- Closes the top of a sofa seat's frame and carries the spring unit.
- Datum: the frame's rear edge and mid-length. The frame is 723 x 1,958 mm, of 30 mm pine, with 60 mm rails along front and rear. Seven bars cross it 313.8 mm apart; the end bars are 75 mm wide, the others 40.
- Tee-nut flanges stand on the frame's top face. Four are 19 mm wide and 1.3 high, 82 and 237 mm from the rear edge at ±941.5. Eight are 22 mm wide and 1.5 high, 697 mm from the rear edge at ±160, ±700, ±780 and ±860.
- A 3 mm felt and a spring unit of the frame's size lie on top and need a flat bed.
- Load: 110 kg a sitter, over about 400 x 400 mm.
- 1,500 a year, indoors.

Between two 40 mm bars the deck spans 274 mm. A sitter's 1,100 N over 400 x 400 mm is 0.0069 N/mm², and in 6 mm plywood that gives 0.0069 x 274²/8/6 = 11 MPa. Plywood takes this comfortably, and glued over the whole 723 x 1,958 mm frame it also keeps the frame square.

The tee nuts are driven in first, so the deck must drop over their flanges. It has four holes of 20 mm and eight of 24 mm, which leave 0.5 and 1 mm round them. At 6 mm the sheet is thicker than any flange, so the felt above lies flat. The front row of holes still has 14 mm of wood to the edge.

Outline and holes are all cut through, so the router does the whole piece from one side.

The part in CadQuery (millimetres):

```python
"""Seat deck."""

import cadquery as cq

CLOTH = 1  # velvet and black lining; the wadding is counted in the foam
FELT = 3
M6_NUT_ROOM = 20
M8_NUT_ROOM = 24
BED_L = 2000
SEAT_W = 765
BACK_SPRINGS = 75
BACK_FOAM = 25
BORDER = 20
FRAME_T = 30
WIDE = 75
DECK_T = 6
BOARD_T = 9
SKIN_T = 3
INSET = CLOTH + BORDER
FRAME_L = BED_L - 2 * INSET
SEAT_FRAME_W = SEAT_W - 2 * INSET
BAR_Y = (FRAME_L - WIDE) / 2
BACK_FRAME_Z = CLOTH + BOARD_T + SKIN_T
BACK_DECK_Z = BACK_FRAME_Z + FRAME_T
BACK_FOAM_Z = BACK_DECK_Z + DECK_T + 2 * FELT + BACK_SPRINGS
BACK_T = BACK_FOAM_Z + BACK_FOAM + CLOTH
TRAVEL = 510
SEAT_X = BACK_T + 1 + TRAVEL
POST = 35
PIVOT_X = 505
LIFT_X = PIVOT_X + TRAVEL / 2
BRACKET_BOLT_XS = (10, 165)
APRON_X = SEAT_X + 695
APRON_BOARD_T, APRON_BOLT_YS = 9, (-860, -780, -700, -160, 160, 700, 780, 860)  # most bolts stand near the feet
APRON_MID = (POST + APRON_BOARD_T) / 2  # line of its bolts
APRON_BOLT_X = APRON_X + CLOTH + APRON_MID - SEAT_X - INSET  # on the seat frame
BRACKET_BOLTS = [LIFT_X + x - SEAT_X - INSET for x in BRACKET_BOLT_XS]
SEAT_BOLTS = [(x, y) for y in (-BAR_Y, BAR_Y) for x in BRACKET_BOLTS]
APRON_BOLTS = [(APRON_BOLT_X, y) for y in APRON_BOLT_YS]

deck = (
    cq.Workplane("XY")
    .box(SEAT_FRAME_W, FRAME_L, DECK_T, centered=(False, True, False))
    .faces(">Z")
    .workplane(origin=(0, 0, 0))
    .pushPoints(SEAT_BOLTS)
    .hole(M6_NUT_ROOM)
    .pushPoints(APRON_BOLTS)
    .hole(M8_NUT_ROOM)
)

result = deck
```
